Two batteries sit side by side in a bay at the tail of a barn robot, and this part closes the bay and carries the controls; 150 a year. Take the middle of the tank's lower edge as datum. The tank is 834 mm wide, the bay's ceiling is 260 up, and hood hinges begin 292 up.

Each battery is 330 mm wide and 225 high with its terminal covers. It slides out rearward, centred 225 to either side, on supports 20 up, and its opening gets a bolted, sealed cover. Emergency stop, power key and brake release need 22 mm holes on the centreline; the stop's collar is 56 across. An M8 drain goes at the bottom. A water coupling sits 45 right and 352 up, on four M6 screws 48 × 30 apart, round a welded 10 mm pipe; it takes docking knocks. Expect hosing and slurry.

I make it one flat plate of 304 stainless, 6.35 mm thick, cut by laser and welded all round the bay. That thickness gives the M6 screws their 5 mm of thread, so covers and coupling need no nuts inside.

The two openings are 338 × 240 mm, which leaves 4 mm at each side of a battery. Ten tapped holes round each keep its cover tight. Stop, key and brake release stand between the covers, 230, 162 and 100 mm up, so a cover comes off with no lead on it. The strip there is 72 mm wide, for the stop's 56 mm collar.

The plate ends 285 mm up, under the hinges. From there a tongue 80 mm wide rises against the tank and carries the coupling, so docking knocks go into the plate and not the pipe. Its 22 mm hole clears the pipe's weld. The drain is 9 mm up.

CAD program (CadQuery, mm):

```python
"""Control panel. Welded all round over the battery bay, with a hatch for each battery. Stop button, isolator and brake release stand between the hatches, so the covers come off without any lead on them.
Its tongue is welded up the rear wall and carries the filler; the hole there clears the filling pipe's weld.
Heights (z) count from the floor, 60 below the tank's lower edge. The plate's outer face is y = 0, and the tank lies toward -y."""

import cadquery as cq

SIDES = (-1, 1)  # right, left
SHEET = 3.04
PANEL_T = 6.35
TANK_HALF = 417
TANK_LOW = 60
BAY_TOP = 320
DRAIN_M = 8
WATER_PIPE_X = 45
WATER_PIPE_ZS = (160, 412)
FILLER_SCREWS = (48, 30)
TONGUE = (80, 30)
TONGUE_HOLE = 22
BATTERY_X = 225
BATTERY_Z = 80
HATCH = (338, BAY_TOP - BATTERY_Z)
HATCH_RIM = 20
PANEL_TOP = 345
STOP_Z = 290
ISOLATOR_Z = 222
RELEASE_Z = 160
BAY_DRAIN_Z = 69


def corners(size, at=(0, 0)):
    return [(at[0] + i * size[0] / 2, at[1] + j * size[1] / 2) for i in SIDES for j in SIDES]


HATCH_Z = BATTERY_Z + HATCH[1] / 2
HATCH_HOLES = [((HATCH[0] + HATCH_RIM) * (i / 3 - 0.5), (HATCH[1] + HATCH_RIM) * j / 2) for i in range(4) for j in (-1, 0, 1) if j or i in (0, 3)]
TONGUE_TOP = WATER_PIPE_ZS[1] + TONGUE[1]

tongue = (
    cq.Workplane("XZ")
    .moveTo(-WATER_PIPE_X, (BAY_TOP + TONGUE_TOP) / 2)
    .rect(TONGUE[0], TONGUE_TOP - BAY_TOP)
    .extrude(PANEL_T)
    .edges("|Y")
    .fillet(10)
)

hatches = (
    cq.Workplane("XZ")
    .pushPoints([(side * BATTERY_X, HATCH_Z) for side in SIDES])
    .rect(*HATCH)
    .extrude(PANEL_T)
    .edges("|Y")
    .fillet(4)
)

panel = (
    cq.Workplane("XZ")
    .moveTo(0, (TANK_LOW + PANEL_TOP) / 2)
    .rect(2 * TANK_HALF, PANEL_TOP - TANK_LOW)
    .extrude(PANEL_T)
    .edges("|Y")
    .fillet(2 * SHEET)
    .union(tongue)
    .cut(hatches)
    .pushPoints([(-WATER_PIPE_X, WATER_PIPE_ZS[1])])
    .circle(TONGUE_HOLE / 2)
    .cutBlind(PANEL_T)
    .pushPoints(corners(FILLER_SCREWS, (-WATER_PIPE_X, WATER_PIPE_ZS[1])))
    .circle(3)
    .cutBlind(PANEL_T)
    .pushPoints([(0, BAY_DRAIN_Z)])
    .circle(DRAIN_M / 2)
    .cutBlind(PANEL_T)
    .pushPoints([(side * BATTERY_X + x, HATCH_Z + z) for side in SIDES for x, z in HATCH_HOLES])
    .circle(3)
    .cutBlind(PANEL_T)
    .pushPoints([(0, STOP_Z), (0, ISOLATOR_Z), (0, RELEASE_Z)])
    .circle(11.15)  # 22 mm panel holes
    .cutBlind(PANEL_T)
)

result = panel
```
